A round battery cell, 17 mm across and 52 mm long, has to ride lengthwise on each side of a robot's spine link. Heights are from the top of the link's cross arm.

The arm is 14 mm wide and 8 mm deep. It is free from the link's flank, 10 mm off the middle plane, to its end at 33 mm, where a plate is screwed on afterwards. The cell must stay inside that plate and reach no higher than 19 mm, because the track passes above. Track pins below come up to -19.

Two 1.6 mm leads run beside the cell on its inner side. On the right-hand link side a pair of 1.1 mm leads must also pass underneath, ahead of the arm, about 28.7 mm off the middle plane. Cable ties 2.5 mm wide and 1 mm thick hold cell and leads. Charging happens in place, and students change cells with hand tools. Four a year, identical for both sides.

The arm can carry the part without a screw. A collar with 1.2 mm walls slides over it and fills the 23 mm between the link's flank and the end plate, which then traps it.

On top is a bed 36 mm long and 17.2 mm wide, enough for two ties 30 mm apart. The cell lies in a shallow trough with its underside about 0.9 mm above the arm, so its top is at 17.9 mm. The ties over it reach 18.9 mm, inside the 19 mm limit. For their sake the cell is sunk 0.3 mm into the collar's top wall: lying on top of that wall, it would lift the ties to 19.2 mm, 0.2 mm too high. That leaves about 0.85 mm of floor, which rests on the arm. The trough's inner edge rises only to 2.2 mm, the outer one to 5 mm. They stop the cell rolling, and the ties do the holding. Along the inner edge a flat way 3.6 mm wide takes the two power leads side by side.

Under one end of the bed is a groove 1.1 mm deep with sloping sides, where the tie holds the thin pair. Turned round for the other side, the same part simply leaves it empty. I print it in PETG standing on its outer edge, so the collar is an open tube and needs no support.

The model, in CadQuery:

```python
"""Cell cradle. . A bed for a cell, with a way for its leads along the inner edge. Its collar slides onto the cross arm, and the end plate holds it there; y points outward."""

import cadquery as cq

PUSH = 0.1
SPINE_R = 8
TONGUE_Y = 10
CROSS_W = 14
SUPPORT_Y = 33
CELL_D = 17
CRADLE_L, CRADLE_WALL, CRADLE_H, CRADLE_LIP, CRADLE_SEAT, LEAD_WAY = 36, 1.2, 5, 2.2, 0.05, 3.6
CRADLE_W = CELL_D + 2 * PUSH
CELL_SUNK = 0.3  # into the collar's top wall, so that the ties over the cell stay below the track
CELL_Y, CELL_Z = SUPPORT_Y - CRADLE_W / 2, CRADLE_WALL - CELL_SUNK + CELL_D / 2
SIGNAL_D = 1.1
SWITCH_WAY_Y, SWITCH_WAY_W = 28.7, 2.4  # a groove under the cradle for the thin pair of leads

bed = (
    cq.Workplane("YZ")
    .polyline([
        (SUPPORT_Y, -CRADLE_WALL),
        (SUPPORT_Y, CRADLE_H),
        (CELL_Y, CRADLE_H),
        (CELL_Y, CRADLE_LIP),
        (SUPPORT_Y - CRADLE_W + LEAD_WAY, CRADLE_LIP),
        (SUPPORT_Y - CRADLE_W + LEAD_WAY, CRADLE_WALL),
        (SUPPORT_Y - CRADLE_W, CRADLE_WALL),
        (SUPPORT_Y - CRADLE_W, -CRADLE_WALL),
    ])
    .close()
    .extrude(CRADLE_L / 2, both=True)
)

collar_h = SPINE_R + 2 * (PUSH + CRADLE_WALL)
collar = cq.Workplane("XY", origin=(0, TONGUE_Y, CRADLE_WALL - collar_h)).box(
    CROSS_W + 2 * (PUSH + CRADLE_WALL), SUPPORT_Y - TONGUE_Y, collar_h, centered=(True, False, False)
)

cell = (
    cq.Workplane("YZ")
    .center(CELL_Y, CELL_Z)
    .circle(CELL_D / 2 + CRADLE_SEAT)
    .extrude(CRADLE_L / 2, both=True)
)

cross_arm = cq.Workplane("XY", origin=(0, 0, -(SPINE_R + 2 * PUSH))).box(
    CROSS_W + 2 * PUSH, 2 * SUPPORT_Y, SPINE_R + 2 * PUSH, centered=(True, True, False)
)

# On the right cradle this groove lies in front, and the tie across it holds the thin pair of leads
switch_way = (
    cq.Workplane("YZ", origin=(-CRADLE_L / 2, SWITCH_WAY_Y, -CRADLE_WALL))
    .polyline([
        (-SWITCH_WAY_W / 2 - SIGNAL_D, 0),
        (SWITCH_WAY_W / 2 + SIGNAL_D, 0),
        (SWITCH_WAY_W / 2, SIGNAL_D),
        (-SWITCH_WAY_W / 2, SIGNAL_D),
    ])
    .close()
    .extrude((CRADLE_L - CROSS_W) / 2 - PUSH - CRADLE_WALL)
)

result = bed.union(collar).cut(cell).cut(cross_arm).cut(switch_way)
```
